A bench rack holds 27 component reels in a row. Two end plates carry the rods on which the reels turn; this part joins the plates and forms the rack's floor and long sides. 400 a year.

Heights are from the feet's tops, x from the reels' axis, and lengths from the front plate's outer face.

- End plates: 1.5 mm steel, 700 mm apart over their outer faces. Their lower edge lies at height −2 mm, and arches up to height 12 mm between x = −60 and 51.
- Reels: 178 mm across, axis at height 110.
- Four rubber feet, 29 mm across with M4 screws from below, at x = −92 and 85, and at 45 and 655 mm along.
- A comb that keeps the reels upright is held by M3 screws on the x = 105 side, at 26 and 504 mm along, height 141.
- Rack and full reels weigh about 12 kg.

One folded sheet can be floor, sides and tie together. I cut it from 1.2 mm steel, 697 mm long to fit between the end plates. It is welded to them, then powder-coated.

The floor follows the plates' arch, 2 mm above its edge, so no gap shows. Its raised middle makes the thin sheet stiff along its length, and still clears the reels by 5.8 mm. On each side of it lies a flat sole, 36 to 38 mm wide, for the 29 mm feet. Each foot carries about 30 N, and its screw goes into an M4 nut pressed into the sole.

One side rises to 154 mm, so that the comb's screws at 141 mm have sheet round them. The other only has to close the rack, so it leans outward and stops at 82 mm.

The part in CadQuery (millimetres):

```python
"""Rack trough. Its floor follows the arch in the end plates.

Here z is the brief's height + 10, and x the brief's x + 12; y runs along the rack from the front plate's outer face.
"""

import cadquery as cq

Z = cq.Vector(0, 0, 1)
CLEAR = {2: 2.4, 2.5: 2.9, 3: 3.4, 4: 4.5, 5: 5.5}
CLINCH = {3: (4.2, 6.3, 1.5), 4: (5.4, 7.9, 2), 5: (6.4, 8.7, 2)}  # shank, body, height
SHEET = 1.5
RACK_LENGTH = 700
RACK_FLOOR = 24
RACK_SOLE = 10
RACK_WALL = 117
RACK_SHEET = 1.2
RACK_FEET = [(x, y) for x in (-80, 97) for y in (45, RACK_LENGTH - 45)]
REEL_COMB_SCREWS = [(y, 151) for y in (26, 504)]


def bent(start, end, line, thickness):
    """Bent sheet along y: one face follows line (x, z), the metal lies on its right."""
    points = [cq.Vector(*p) for p in line]
    rights = [(b - a).normalized().cross(Z) for a, b in zip(points, points[1:])]
    near, far = [], []
    outer, inner = [], []
    for i, p in enumerate(points):
        a, b = rights[max(i - 1, 0)], rights[min(i, len(rights) - 1)]
        q = p + (a + b) * (thickness / (1 + a.dot(b)))
        near.append((p.x, p.y))
        far.append((q.x, q.y))
        if 0 < i < len(rights):
            near_is_outer = a.cross(b).z < 0
            outer.append(near[-1] if near_is_outer else far[-1])
            inner.append(far[-1] if near_is_outer else near[-1])

    body = (
        cq.Workplane("XZ", origin=(0, start, 0))
        .polyline(near + far[::-1])
        .close()
        .extrude(start - end)
    )
    for corners, radius in ((outer, 2 * thickness), (inner, thickness)):
        edges = [
            body.edges(cq.selectors.NearestToPointSelector((x, (start + end) / 2, z))).val()
            for x, z in corners
        ]
        body = body.newObject(edges).fillet(radius)
    return body


floor = [(RACK_WALL, RACK_SOLE), (81, RACK_SOLE), (63, RACK_FLOOR), (-48, RACK_FLOOR), (-63, RACK_SOLE), (-101, RACK_SOLE)]
trough = bent(SHEET, RACK_LENGTH - SHEET, [(RACK_WALL, 164), *floor, (-115, 92)], RACK_SHEET)

foot_holes = (
    cq.Workplane("XY", origin=(0, 0, RACK_SOLE))
    .pushPoints(RACK_FEET)
    .circle(CLINCH[4][0] / 2)
    .extrude(RACK_SHEET)
)
comb_holes = (
    cq.Workplane("YZ", origin=(RACK_WALL, 0, 0))
    .pushPoints(REEL_COMB_SCREWS)
    .circle(CLEAR[3] / 2)
    .extrude(-RACK_SHEET)
)

result = trough.cut(foot_holes).cut(comb_holes)
```
